- Middle section of a thruster's pod. It holds the motor's stator and joins the two end pieces.
- Datum: the tube's tail end. The stator, 46 mm across, lies from 18 to 58 mm; its coil heads reach 4 mm further each way and are 40.5 mm across.
- Each end piece enters with a 50.94 mm land carrying two O-rings over 7.8 mm, then an M50 x 1 thread that ends 14 mm in. The nose piece's shoulder is at 81 mm, and its seam stays 0.2 mm open.
- The nose bearing's carrier has a 45.96 mm pilot from 63 to 65.5 mm, then a 48.6 mm flange.
- A clamp ring, bored 54 mm, slides on over the nose end and grips from 22 to 52 mm.
- Loads: 98 N along the axis, 2.5 N m, and sea water at 30 m. About 90 W of heat must leave the stator.
- 500 a year.

Heat and pressure both have to go through this wall, so I want metal in tight contact with the stator. The tube is turned from 6061 tube and hard anodised.

The stator's seat is 45.92 mm, 0.08 mm under its size. Warmed to 130 °C, the tube grows by about 0.12 mm and the stator drops in against a 1.5 mm step bored 43 mm, which clears the coil heads. Once cold, the joint carries the torque without keys. The same bore takes the carrier's pilot, and a ledge at 65.5 mm stops its flange.

Outside it is 53.9 mm, so the clamp slides on. That leaves 4 mm of wall round the stator and 1.45 mm at the mouths, which are bored 51 mm for the O-rings. At 30 m the thin part sees 0.3 × 27 / 1.45 = 5.6 MPa. Each mouth has a shallow lead-in so that the rings aren't cut. The length is 80.8 mm, which leaves the nose seam open. Outside, stator seat and nose joint are turned in one chucking.

CAD program (CadQuery, mm):

```python
"""Motor tube. z = 0 is the tail end."""

import cadquery as cq

BREAK = 0.3  # broken edges
LEAD_IN = 0.5  # chamfer of the stator's seat and of the threads' mouths
POD_D = 53.9
TAIL_AT = 39
TAIL_L = 33
JOINT_M = 50
JOINT_BORE = 51
SPIGOT_L = 14
RELIEF_L = 2
MOUTH_L, MOUTH_THREAD_TO, MOUTH_RELIEF_D = 9, 14.5, 50.4
RING_LEAD_L, RING_LEAD_H = 0.8, 0.3  # 20 degree lead-in for O-rings
SEAM = 0.2  # the nose cap seats on the carrier, so its seam stays open
STATOR_D = 46
STACK_L = 40
COIL_HEAD = 4
SHRINK = 0.08  # the tube, warmed to 130 C, shrinks onto the stator
STEP_D, STEP_T = 43, 1.5
CARRIER_T = 4
CARRIER_PILOT_L = 2.5
COIL_GAP = 1
TUBE_AT = TAIL_AT + TAIL_L
STATOR_AT = TUBE_AT + MOUTH_THREAD_TO + RELIEF_L + STEP_T
CARRIER_AT = STATOR_AT + STACK_L + COIL_HEAD + COIL_GAP
NOSE_AT = CARRIER_AT + CARRIER_T + SPIGOT_L
TUBE_L = NOSE_AT - SEAM - TUBE_AT


def mouth_outline(end, way, depth):
    """The female half of a housing joint, from the tube's end to the bottom of the thread's relief."""
    bore, crest, relief = JOINT_BORE / 2, JOINT_M / 2, MOUTH_RELIEF_D / 2
    points = [(POD_D / 2, BREAK), (POD_D / 2 - BREAK, 0), (bore + RING_LEAD_H, 0), (bore, RING_LEAD_L), (bore, MOUTH_L - LEAD_IN), (crest, MOUTH_L)]
    points += [(crest, depth - RELIEF_L), (relief, depth - RELIEF_L), (relief, depth)]
    return [(r, end + way * z) for r, z in points]


seat, step = (STATOR_D - SHRINK) / 2, STEP_D / 2
step_from, step_to, ledge = MOUTH_THREAD_TO + RELIEF_L, STATOR_AT - TUBE_AT, CARRIER_AT + CARRIER_PILOT_L - TUBE_AT
outline = [
    *mouth_outline(TUBE_L, -1, TUBE_L - ledge),
    (seat + LEAD_IN, ledge),
    (seat, ledge - LEAD_IN),
    (seat, step_to),
    (step, step_to),
    (step, step_from),
    *mouth_outline(0, 1, step_from)[::-1],
]
tube = cq.Workplane("XZ").polyline(outline).close().revolve(360, (0, 0), (0, 1))

result = tube
```
